- Keeps the body of a hollow-shaft encoder from turning, while its hub rides on a motor shaft.
- Datum: two round seats on the motor's rear shield, 8 mm across, 24.3 mm either side of the shaft axis, each with an M3 thread.
- Encoder: its front face lies 4.65 mm behind the seats, with four M2 threads on a 24 mm circle, at 45° to the line of the seats. Body 37 mm across.
- A 12 mm shaft and hub pass through the middle.
- The shaft shifts up to 0.2 mm lengthwise with float and heat. The encoder's own bearings should feel no more than 10 N from that.
- The fitter must be able to turn the encoder 7° each way, then lock it.
- About 120 °C.
- 20,000 a year.

Stiff in rotation and soft along the shaft: a thin, wide strip does both. The plate is 0.15 mm hard 301 stainless, blanked and then bent, and it keeps its spring at 120 °C.

A 30 mm hub carries four 2.2 mm holes for the encoder's screws. On each side the strip steps down 4.5 mm to a foot 15 mm wide. The step and the free part of the foot bend when the shaft moves. I estimate 40 N/mm, so 0.2 mm puts 8 N on the encoder; this is to be tested. The step also leaves room for the M2 heads under the hub.

Each foot has a curved slot, 3.4 mm wide, centred on the shaft. It lets the encoder turn 8° each way before the M3 screws are tightened. The 18 mm bore clears the 12 mm hub by 3 mm all round.

The model, in CadQuery:

```python
"""Spring plate. z = 0 is the underside of its two feet."""

import math
import cadquery as cq

PAD_R = 24.3  # from the shaft axis to the middle of each seat
WING_ANGLES = (0, 180)
SPRING_T = 0.15
SPRING_BEND_R = 1.2
SPRING_RISE = 4.5
SPRING_WEB_X = 15  # about 40 N/mm: end float and heat, 0.2 together, put 8 N on the encoder
SPRING_TIP_X = 28.3
SPRING_W = 15
SPRING_CORNER = 2
SPRING_BORE = 18
SPRING_HUB_D = 30
SPRING_SLOT = (3.4, 16)  # width, and degrees of adjustment
SPRING_PCD = 24
SPRING_HOLE = 2.2


def polar(radius, angle):
    return radius * math.cos(math.radians(angle)), radius * math.sin(math.radians(angle))


SPRING_PLACES = [polar(SPRING_PCD / 2, 45 + 90 * k) for k in range(4)]

height = SPRING_RISE + SPRING_T
web_in = SPRING_WEB_X - SPRING_T / 2
web_out = SPRING_WEB_X + SPRING_T / 2

# centres of the upper and lower bends
top_x, top_z = web_in - SPRING_BEND_R, SPRING_RISE - SPRING_BEND_R
foot_x, foot_z = web_out + SPRING_BEND_R, SPRING_T + SPRING_BEND_R

strip = (
    cq.Workplane("XZ")
    .moveTo(0, height)
    .lineTo(top_x, height)
    .tangentArcPoint((web_out, top_z), relative=False)
    .lineTo(web_out, foot_z)
    .tangentArcPoint((foot_x, SPRING_T), relative=False)
    .lineTo(SPRING_TIP_X, SPRING_T)
    .lineTo(SPRING_TIP_X, 0)
    .lineTo(foot_x, 0)
    .tangentArcPoint((web_in, foot_z), relative=False)
    .lineTo(web_in, top_z)
    .tangentArcPoint((top_x, SPRING_RISE), relative=False)
    .lineTo(0, SPRING_RISE)
    .mirrorY()
    .extrude(SPRING_HUB_D, both=True)
)

outline = (
    cq.Workplane("XY")
    .rect(2 * SPRING_TIP_X, SPRING_W)
    .extrude(height)
    .edges("|Z")
    .fillet(SPRING_CORNER)
    .union(cq.Workplane("XY").circle(SPRING_HUB_D / 2).extrude(height))
    .cut(cq.Workplane("XY").circle(SPRING_BORE / 2).extrude(height))
    .cut(cq.Workplane("XY").pushPoints(SPRING_PLACES).circle(SPRING_HOLE / 2).extrude(height))
)

slot_in = PAD_R - SPRING_SLOT[0] / 2
slot_out = PAD_R + SPRING_SLOT[0] / 2
for angle in WING_ANGLES:
    start, end = angle - SPRING_SLOT[1] / 2, angle + SPRING_SLOT[1] / 2
    slot = (
        cq.Workplane("XY")
        .moveTo(*polar(slot_out, start))
        .threePointArc(polar(slot_out, angle), polar(slot_out, end))
        .tangentArcPoint(polar(slot_in, end), relative=False)
        .threePointArc(polar(slot_in, angle), polar(slot_in, start))
        .tangentArcPoint(polar(slot_out, start), relative=False)
        .close()
        .extrude(height)
    )
    outline = outline.cut(slot)

result = strip.intersect(outline)
```
